In a laboratory hotplate, a heating track of thin foil lies under an aluminium plate. This sheet insulates the track from below and is bonded to it. Positions are from the plate's centre.

- Track: 230 V, up to 550 °C, covering a 127.4 mm square.
- A fibre pad presses the sheet upward with 1,920 N in all.
- Earthed bosses on the plate, 9 mm across, pass through at (±52, ±52), (0, ±52), (±24, 0), (44, 0) and (42, 15). The corner ones move outward by 0.57 mm as the plate heats.
- Two terminal feet, 6 x 4.8 mm and 0.8 mm thick, are welded to the track from below at (-58, ±7.6). They must not stand out below the sheet.
- The plate's flat underside is 144.8 mm square.
- 20,000 a year are needed.

At 550 °C and 230 V the choice is between mica and ceramic, and mica can be had as a thin flat sheet that a steel-rule die cuts in one stroke. It must be phlogopite mica, which stands about 700 °C for good; the commoner muscovite sheet stands only about 500 °C.

The sheet is 136 mm square, so it reaches 4.3 mm past the track on every side and still lies within the plate's flat underside. It is 1 mm thick because the terminal feet take up 0.8 mm: they end 0.2 mm inside its lower face. Two 8 mm holes let them through, since a foot measures 7.7 mm across its corners.

Ten 11.5 mm holes pass the bosses with 1.25 mm to spare all round. That covers the 0.57 mm by which the corner bosses move, so the hot plate does not tear the sheet. The narrowest web, between the holes at (44, 0) and (42, 15), is 3.6 mm wide.

The part in CadQuery (millimetres):

```python
"""Lower mica."""

import cadquery as cq

POST = 52
POSTS = [(sx * POST, sy * POST) for sx in (-1, 1) for sy in (-1, 1)]
EARTH, CLAMP_SCREWS, SENSORS, TERMINAL = (0, POST), [(0, -POST), (-24, 0), (24, 0)], [(44, 0), (42, 15)], (-58, 0)
STUDS = [*POSTS, EARTH]
CLAMPS = [*STUDS, *CLAMP_SCREWS]  # at each of these eight bosses a spring presses the fibre pad upward with 240 N
PLATE_BOSSES = [*CLAMPS, *SENSORS]
MICA_W = 136
MICA_R = 10
LOW_MICA_T = 1
BOSS_CLEAR = 11.5
PIN_T = 0.8
PIN_FOOT = 6
PIN_PITCH = 10
FOOT_HOLE = 8
FOOT_Y = (PIN_PITCH - PIN_T + PIN_FOOT) / 2  # the middle of a terminal pin's foot
TRACK_PADS = [(TERMINAL[0], s * FOOT_Y) for s in (-1, 1)]


result = (
    cq.Workplane("XY")
    .rect(MICA_W, MICA_W)
    .extrude(LOW_MICA_T)
    .edges("|Z")
    .fillet(MICA_R)
    .faces(">Z")
    .workplane(origin=(0, 0, 0))
    .pushPoints(PLATE_BOSSES)
    .hole(BOSS_CLEAR)
    .pushPoints(TRACK_PADS)
    .hole(FOOT_HOLE)
)
```
